A tool balancer's drum turns a spiral spring's rising torque (0.204 N m a turn; preloaded 7.6 turns in mid-range and 10.5 turns for a 5 kg tool, which makes 3.0 N m maximum) into a level pull over 1.3 m of 3 mm wire rope. In mm forward from the case's rear rim, 6001 bearings start at 29.3 and 38.5 with a 28×1.2 circlip between; the spring, 30 wide, starts at −1.25 and ends in a hook 3.6 wide at radius 46; its cover, 113 across, seats at −1.5 on three M3 screws at radius 52; the rope hangs in a slot from 41 off axis at 42.5 to 62.6 at 13.7; the case leaves radius 68.5 up to 14, narrowing to 40.7 at 51. The rope's 7×10 mm terminal, set by an M4 grub screw, bears 440 N and comes out through a case window, and the rope stops the drum within 0.9 turn past the stroke; 20,000 a year, in oil mist.

The spring's torque rises by 1/7.6 of its first value each turn, so the rope's radius does too. It starts at 41 mm and grows 41/7.6 = 5.4 mm a turn, which pays out 1.3 m in four turns. The pull is level at the mid-range setting; at 5 kg, preloaded 10.5 turns, it falls from 2,142/41 = 52 N to 2,958/62.6 = 47 N over the stroke. The slot's slope sets the step along the axis: 5.4/0.75 = 7.2 mm.

Die-cast A380 gives groove, spring pocket and rope anchor in one piece; the groove's flanks lean 12° to release two slides. The seat is bored to 27.985 mm for a press fit, and the circlip's groove lies between the bearings, which holds the drum both ways. The pocket is 30.5 mm deep, and its cast lip takes 3,000/46 = 65 N from the spring's hook.

Two shoulders bear the terminal at about 440/16 = 28 MPa, and an 8 mm way behind them lets it out. Past the stroke the rope rolls onto a horn of 8 mm radius and stops the drum, an estimated half turn on.

The model, in CadQuery:

```python
"""Drum."""

import cadquery as cq
from math import atan2, cos, degrees, hypot, radians, sin, tan

CORE_DRAFT = 2
ROPE_D = 3
ROPE_R, ROPE_Z, LEAD, GROWTH = 41, 42.5, 7.2, 5.4  # where the rope leaves the drum; step and rise of the groove in a turn
GROOVE_W, FLANK, LAND, CREST = 3.3, 12, 1, 3.6  # land and cone stand so far outside the rope's middle
GROOVE_TURNS, ROPE_TURNS = (-0.2, 4.2), 4.15
DRUM_BACK, DRUM_FRONT, DRUM_R, RECESS_R, RECESS_Z = 2, 47, 66.5, 32, 45
POCKET_R, POCKET_BACK, POCKET_FLOOR, RING_FLOOR, DRUM_WALL, HUB_D, RIBS = 46.5, -1.5, 29, 20, 2.5, 35, 6
LIP_AT, LIP_R, LIP_T, LIP_L, NICHE_R = 60, 46, 3.6, 16, 50.2  # the lip of the pocket's wall that the spring is hooked over
ANCHOR_R, ANCHOR_Z, SHOULDER_X, HORN_X, HORN_R, DIVE_X, DIVE_R = 55.5, 11.5, 2.5, -11, 8, -31, 20
TERMINAL_D = 7
TERMINAL_L = 10
PLUG_D = 4
BEARING_D = 28
BEARING_W = 8
BEARING_Z = 29.3
SEAT_D, SEAT_LEAD, CIRCLIP_D, CIRCLIP_T, CIRCLIP_GROOVE_W = BEARING_D - 0.015, 0.6, 29.4, 1.2, 1.3  # a DIN 472 ring between the bearings holds the drum both ways
LID_D = 113
LID_SCREW_R = 52
LID_SCREW_START = 30
STRIP_T = 0.65
STRIP_TAIL = 4
SLOPE = GROWTH / LEAD
CORE_LEAN = tan(radians(CORE_DRAFT))
CIRCLIP_Z = BEARING_Z + BEARING_W
CIRCLIP_GROOVE_Z = CIRCLIP_Z + (CIRCLIP_T - CIRCLIP_GROOVE_W) / 2
PLUG_X = SHOULDER_X + PLUG_D / 2 + 0.5
LOOP_R = (LIP_T + STRIP_T) / 2 + 0.02


def polar(r, angle):
    return cq.Vector(r * cos(radians(angle)), r * sin(radians(angle)))


def level(z):
    """A workplane at depth z."""
    return cq.Workplane("XY", origin=(0, 0, z))


def rounded(workplane, corners):
    """A closed outline from corners (x, y) or (x, y, radius)."""
    points = [cq.Vector(*c[:2]) for c in corners]
    legs = []
    for k, (corner, p) in enumerate(zip(corners, points)):
        r = (*corner, 0)[2]
        if not r:
            legs.append([p])
            continue
        back = (points[k - 1] - p).normalized()
        on = (points[(k + 1) % len(points)] - p).normalized()
        half = back.getAngle(on) / 2
        middle = (back + on).normalized()
        legs.append([p + back * (r / tan(half)), p + middle * (r / sin(half) - r), p + on * (r / tan(half))])
    outline = workplane.moveTo(legs[0][-1].x, legs[0][-1].y)
    for leg in legs[1:] + legs[:1]:
        outline = outline.lineTo(leg[0].x, leg[0].y)
        if len(leg) == 3:
            outline = outline.threePointArc(leg[1], leg[2])
    return outline.close()


def turned(corners):
    """A solid about Z from corners (r, z) or (r, z, radius)."""
    return rounded(cq.Workplane("XZ"), corners).revolve(360, (0, 0, 0), (0, 1, 0))


def drilled(d, depth):
    """A blind hole from the origin up Z, with the drill's point."""
    return turned([(0, 0), (d / 2, 0), (d / 2, depth), (0, depth + 0.3 * d)])


def ribs(start, end, z, height, width):
    """A star of drafted ribs between two radii, standing on a floor at z; their roots are rounded."""
    foot, tip, sign = width / 2, width / 2 - abs(height) * CORE_LEAN, height / abs(height)
    half = [(foot + 1.5, z - sign), (foot + 1.5, z), (foot, z, 0.8), (tip, z + height, 0.4)]
    outline = [*half, *[(-y, *rest) for y, *rest in reversed(half)]]
    rib = rounded(cq.Workplane("YZ", origin=(start, 0, 0)), outline).extrude(end - start)
    star = cq.Workplane()
    for k in range(RIBS):
        star = star.add(rib.rotate((0, 0, 0), (0, 0, 1), 360 / RIBS * k))
    return star


def rope_x(z):
    """Where the rope hangs when it leaves the drum at depth z."""
    return -ROPE_R - SLOPE * (ROPE_Z - z)


def crest_r(z):
    """The radius of the drum's cone at depth z."""
    return CREST - rope_x(z)


def groove_at(turns):
    """Radius and depth of the rope's middle, so many turns behind the point where it leaves the drum."""
    return ROPE_R + GROWTH * turns, ROPE_Z - LEAD * turns


def spiral(start, end):
    """The rope's middle between two numbers of turns, in half turns."""
    marks = [start, *[k / 2 + 0.1 for k in range(-2, 9) if start < k / 2 + 0.1 < end], end]
    pitch = hypot(LEAD, GROWTH)  # along the cone
    halves = []
    for a, b in zip(marks, marks[1:]):
        r, z = groove_at(a)
        helix = cq.Wire.makeHelix(pitch, pitch * (b - a), r, angle=degrees(atan2(GROWTH, LEAD)))
        place = cq.Location((0, 0, z)) * cq.Location((0, 0, 0), (0, 0, 1), 180 - 360 * a) * cq.Location((0, 0, 0), (1, 0, 0), 180)
        halves.append(helix.Edges()[0].moved(place))
    return cq.Wire.assembleEdges(halves)


def drum_outside():
    """The cone with its spiral groove: a round floor, leaning flanks, and a land in front of the rope."""
    flank = lambda out: GROOVE_W / 2 / cos(radians(FLANK)) + (out + (ROPE_D - GROOVE_W) / 2) * tan(radians(FLANK))
    knee, floor, step = ROPE_Z - (DRUM_R - 0.3 - ROPE_R - CREST) / SLOPE, -ROPE_D / 2, LEAD - flank(CREST + 4) - 0.1
    section = [(floor, -flank(floor), GROOVE_W / 2 - 0.01), (CREST + 4, -flank(CREST + 4)), (LAND + 0.4, step), (LAND, step), (LAND, flank(LAND)), (floor, flank(floor), GROOVE_W / 2 - 0.01)]
    path, out = spiral(*GROOVE_TURNS), polar(1, 180 - 360 * GROOVE_TURNS[0])
    r, z = groove_at(GROOVE_TURNS[0])
    across = cq.Plane(origin=out * r + cq.Vector(0, 0, z), xDir=out, normal=out.cross(cq.Vector(0, 0, 1)))
    groove = rounded(cq.Workplane(across), section).sweep(cq.Workplane(obj=path), isFrenet=True, combine=False, clean=False)
    cone = turned([(0, POCKET_BACK), (LID_D / 2 + 1, POCKET_BACK), (LID_D / 2 + 1, DRUM_BACK), (DRUM_R, DRUM_BACK), (crest_r(knee), knee), (crest_r(DRUM_FRONT), DRUM_FRONT), (RECESS_R, DRUM_FRONT), (RECESS_R - 1, RECESS_Z, 1),
                   (HUB_D / 2 + 0.3, RECESS_Z, 0.8), (HUB_D / 2, DRUM_FRONT), (0, DRUM_FRONT)])
    return cone.cut(groove)


def rope_anchor():
    """The rope dives over a round floor and passes a slot, against whose shoulders its terminal bears. Pulled past its stroke it rolls onto a horn.
    The plug only sets the terminal on its seat. With it slack, the terminal slides back and leaves by the wide way, so the rope is changed through the window"""
    slot, wide, leave = ROPE_D / 2 + 0.5, TERMINAL_D / 2 + 0.5, 180 - 360 * ROPE_TURNS
    floor, rim = polar(groove_at(ROPE_TURNS)[0] - slot, leave + 2), polar(DRUM_R + 4, leave + 2)
    start, end = SHOULDER_X - (ANCHOR_Z + ROPE_D - DRUM_BACK) * CORE_LEAN, SHOULDER_X + TERMINAL_L + 1.5
    room = lambda x, half: [(x, ANCHOR_R - half, 0.5), (end, ANCHOR_R - half, 1), (end, ANCHOR_R + half, 1), (x, ANCHOR_R + half, 0.5)]
    way = [(rim.x, rim.y), (floor.x, floor.y), (DIVE_X, ANCHOR_R - slot, DIVE_R), (PLUG_X, ANCHOR_R - slot), (PLUG_X, ANCHOR_R + slot),
           (HORN_X, ANCHOR_R + slot, HORN_R), (HORN_X, DRUM_R + 4)]
    cavity = lambda outline, depth: rounded(level(DRUM_BACK), outline).extrude(depth - DRUM_BACK, taper=CORE_DRAFT)
    return (
        cavity(way, groove_at(ROPE_TURNS)[1] + GROOVE_W / 2)
        .union(cavity(room(start, wide), ANCHOR_Z + TERMINAL_D / 2 + 0.2))
        .union(cavity(room(2 * HORN_X, wide), ANCHOR_Z - TERMINAL_D / 2 - 0.5))
    )


def drum_hollow():
    """Spring pocket with its lip, coring between the ribs, and the rope's anchor"""
    inner = lambda z: ROPE_R - 4.5 + SLOPE * (ROPE_Z - z)
    front, ring, depth = RECESS_Z - DRUM_WALL, POCKET_R + DRUM_WALL, POCKET_FLOOR - POCKET_BACK
    at_lip = lambda z: level(z).transformed(rotate=(0, 0, LIP_AT))
    hollow = turned([(HUB_D / 2, POCKET_FLOOR), (POCKET_R, POCKET_FLOOR), (inner(front), front, 1), (HUB_D / 2 + 0.6, front, 1)])
    hollow = hollow.union(turned([(ring + 0.7, POCKET_BACK), (DRUM_R - 3, POCKET_BACK), (DRUM_R - 3, DRUM_BACK), (inner(7), 7, 2), (inner(RING_FLOOR), RING_FLOOR, 0.8), (ring + 1.4, RING_FLOOR, 0.8)]))
    hollow = hollow.cut(ribs(HUB_D / 2 - 2, POCKET_R + 1, front, POCKET_FLOOR - front + 0.2, 3))
    bosses = level(RING_FLOOR).polarArray(LID_SCREW_R - 0.5, LID_SCREW_START, 360, 3).slot2D(10, 7.5)
    hollow = hollow.cut(bosses.extrude(POCKET_BACK - RING_FLOOR, taper=CORE_DRAFT))

    # the anchor's block, the terminal's inner shoulder and seat, and the shelf under the diving rope
    block = level(RING_FLOOR).moveTo(SHOULDER_X, ANCHOR_R + 5.5).rect(31, 13)
    shoulder = level(RING_FLOOR).moveTo(SHOULDER_X + 0.5, ANCHOR_R - 4).rect(7, 14)
    shelf = rounded(level(RING_FLOOR), [(DIVE_X - 11, ANCHOR_R - 3), (DIVE_X - 7, ANCHOR_R - 10, 1.5), (DIVE_X + 7, ANCHOR_R - 5.5, 1.5), (DIVE_X + 7, ANCHOR_R + 8)])
    for outline in (block, shoulder, shelf):
        hollow = hollow.cut(outline.extrude(DRUM_BACK - RING_FLOOR, taper=CORE_DRAFT))
    hollow = hollow.union(rope_anchor())
    hollow = hollow.union(turned([(0, POCKET_BACK), (POCKET_R + 0.9, POCKET_BACK), (POCKET_R, POCKET_FLOOR), (0, POCKET_FLOOR)]))
    for out, z, gap in ((NICHE_R, POCKET_FLOOR, 1.5), (NICHE_R + 1.8, RING_FLOOR - 1, 2)):  # niche for the spring's hook
        niche = [(POCKET_R - gap, -STRIP_TAIL - gap), (out, -STRIP_TAIL - gap, 0.6), (out, LOOP_R + gap, 0.6), (POCKET_R - gap, LOOP_R + gap)]
        hollow = hollow.union(rounded(at_lip(z), niche).extrude(POCKET_BACK - z, taper=-1))
    lip = at_lip(POCKET_FLOOR + 3).pushPoints([(LIP_R, -LIP_L / 2)]).slot2D(LIP_L + LIP_T + 0.1, LIP_T + 0.1, 90)
    return hollow.cut(lip.extrude(-depth - 3, taper=1))


drum = drum_outside().cut(drum_hollow())
seat = SEAT_D / 2
drum = drum.cut(turned([(0, POCKET_FLOOR), (seat + SEAT_LEAD / 2, POCKET_FLOOR), (seat, POCKET_FLOOR + SEAT_LEAD), (seat, DRUM_FRONT - SEAT_LEAD), (seat + SEAT_LEAD / 2, DRUM_FRONT), (0, DRUM_FRONT)]))
drum = drum.cut(level(CIRCLIP_GROOVE_Z).circle(CIRCLIP_D / 2).extrude(CIRCLIP_GROOVE_W))
screw = drilled(3, 7).union(drilled(2.5, 9)).val()  # M3
drum = drum.cut(level(POCKET_BACK).polarArray(LID_SCREW_R, LID_SCREW_START, 360, 3).eachpoint(lambda place: screw.moved(place), True))
drum = drum.cut(cq.Workplane("XZ", origin=(PLUG_X, ANCHOR_R, ANCHOR_Z)).circle(PLUG_D / 2).extrude(ANCHOR_R - DRUM_R))  # M4

result = drum
```
